First gear of a small toy gearbox, on the motor's own shaft. Lengths count outward from the near face of the gear it drives.

- Shaft: steel, 2.0 mm, knurled, 10,000 rpm either way, 3 mN m at a stall. The motor's front boss ends at -0.2 mm.
- It drives a greased plastic gear of 32 teeth, module 0.5, 20 degrees, profile shift -0.3, 1.9 mm wide, on an axis 10.5 mm away.
- From 4.6 mm outward, another gear sweeps past only 2.15 mm from the shaft's centre.
- It goes on at the factory and must never slip or come off.
- 100,000 a year.

The axis distance settles the teeth: 10.5 = 0.5 x (32 + z) / 2 gives 10. So few teeth would be badly undercut, so I shift the profile out by 0.3, which matches the -0.3 of the other gear and keeps the distance. The tips are trimmed to 0.9 of a module.

A stall puts 3 / 2.5 = 1.2 N on a tooth, about 4 MPa over a 1.9 face. Plastic is ample, and acetal runs quietly at 10,000 rpm with grease. A brass pinion would add cost for strength that isn't needed.

The bore is 1.95, pressed on the 2.0 knurled shaft, with about 1 mm of wall under the teeth to hold that fit. The gear is 3 long: more than the 1.9 of its partner, for grip, and well short of the gear that sweeps past at 4.6. Small chamfers on the bore lead the shaft in. It is injection moulded along its axis.

The part in CadQuery (millimetres):

```python
"""Motor pinion."""

import math
import cadquery as cq

FINE_MODULE = 0.5
PINION_TEETH = 10
SHIFT = 0.3
PIN_HOLE = 1.97


def polar(r, angle):
    return r * math.cos(math.radians(angle)), r * math.sin(math.radians(angle))


def teeth(module, count, shift=0.0, addendum=1.0, backlash=0.16):
    """An involute gear of 20 degrees with a tooth on +x; the backlash is in modules."""
    pitch = module * count / 2
    pressure = math.radians(20)
    base, tip, root = pitch * math.cos(pressure), pitch + module * (addendum + shift), pitch - module * (1.25 - shift)
    involute = lambda a: math.tan(a) - a
    thick = module * (math.pi / 2 + 2 * shift * math.tan(pressure) - backlash / 2)
    half = lambda r: math.degrees(thick / (2 * pitch) + involute(pressure) - involute(math.acos(min(base / r, 1))))
    flank = (base, 0.55 * base + 0.45 * tip, tip)
    outline = cq.Workplane("XY").moveTo(*polar(base, -half(base)))
    for k in range(count):
        middle, step = 360 * k / count, 360 / count
        rise, fall = [[polar(r, middle + way * half(r)) for r in flank] for way in (-1, 1)]
        outline = (
            outline.threePointArc(rise[1], rise[2])
            .lineTo(*fall[2])
            .threePointArc(fall[1], fall[0])
            .lineTo(*polar(root, middle + half(base)))
            .lineTo(*polar(root, middle + step - half(base)))
            .lineTo(*polar(base, middle + step - half(base)))
        )
    return outline.close()


def pinion_teeth():
    return teeth(FINE_MODULE, PINION_TEETH, SHIFT, 0.9, 0.2)


result = (
    pinion_teeth()
    .extrude(3)
    .faces(">Z")
    .workplane(origin=(0, 0, 0))
    .hole(PIN_HOLE - 0.02)
    .edges()
    .filter(lambda e: e.IsClosed())
    .chamfer(0.2)
)
```
